- Holds eight battery blocks, 21.6 kg together, to the floor of a moulded tray, so that they neither rattle nor shift when the module is slid or carried.
- The blocks stand in a row from 70.5 to 594 mm behind the tray's front, on two ridges that keep them 4 mm above the floor.
- Between the ridges the floor is 46 wide.
- A catch, 28 wide, rises through a window in the floor, 34 wide and from 280 to 300, and must move freely. It stands up to 3 mm above the floor, and stops a drawn module by the window's rear edge.
- At 380, on the middle line, the floor has a round bump, 14 across and 1.5 high.
- Dry, 0 to 40 °C, for the life of the batteries.
- 36,000 a year.

The ridges carry the weight at a fixed height, so this part only has to fill the gap and stick. I take soft polyurethane foam, 6 thick, with adhesive on both faces. The 4 mm gap squeezes it by a third, which presses it against every block even if their ends differ slightly.

At 44 × 510 it lies between the ridges with 1 mm on each side and reaches under all eight blocks. Its corners are rounded by 4, so they don't peel as the liner comes off.

Two openings are for the catch and the bump. The catch's is 36 × 24, about the centre of the floor's window, so the foam stays off the window even if the pad is laid 1 mm to one side or 2 mm too far forward or back. At 31 × 20 it would clear the catch itself, but 1.5 mm of sticky foam would overhang the window on each side, and at the rear edge, where the catch bears, the foam would have no clearance at all. The strips left beside the opening are 4 wide; the upper liner keeps them straight while the pad is laid. The other, 16 across, goes round the bump, which would otherwise lift the pad. A steel-rule die cuts outline and openings in one stroke and costs little.

The part in CadQuery (millimetres):

```python
"""Foam pad. Soft polyurethane, adhesive on both faces: it sticks the blocks to the tray's floor, and their weight squeezes it by a third."""

import cadquery as cq

LATCH_W = 28
CATCH_WINDOW = (280, 300)
BLOCKS = 8
BLOCK_PITCH = 65.5
BLOCK_Y = [103 + BLOCK_PITCH * k for k in range(BLOCKS)]
PAD_W = 44
PAD_L = 510
PAD_T = 6
GATE_Y = 380
GATE_SPOT = 7

foam = (
    cq.Workplane("XY")
    .center(0, sum(BLOCK_Y) / BLOCKS)
    .rect(PAD_W, PAD_L)
    .extrude(PAD_T)
    .edges("|Z")
    .fillet(4)
)

# room for the pawl: the floor's window is 3 wider on each side; the foam stays 1 off its sides and 2 off its ends
window = (
    cq.Workplane("XY")
    .center(0, sum(CATCH_WINDOW) / 2)
    .rect(LATCH_W + 2 * (3 + 1), CATCH_WINDOW[1] - CATCH_WINDOW[0] + 2 * 2)
    .extrude(PAD_T)
)
gate = cq.Workplane("XY").center(0, GATE_Y).circle(GATE_SPOT + 1).extrude(PAD_T)

result = foam.cut(window).cut(gate)
```
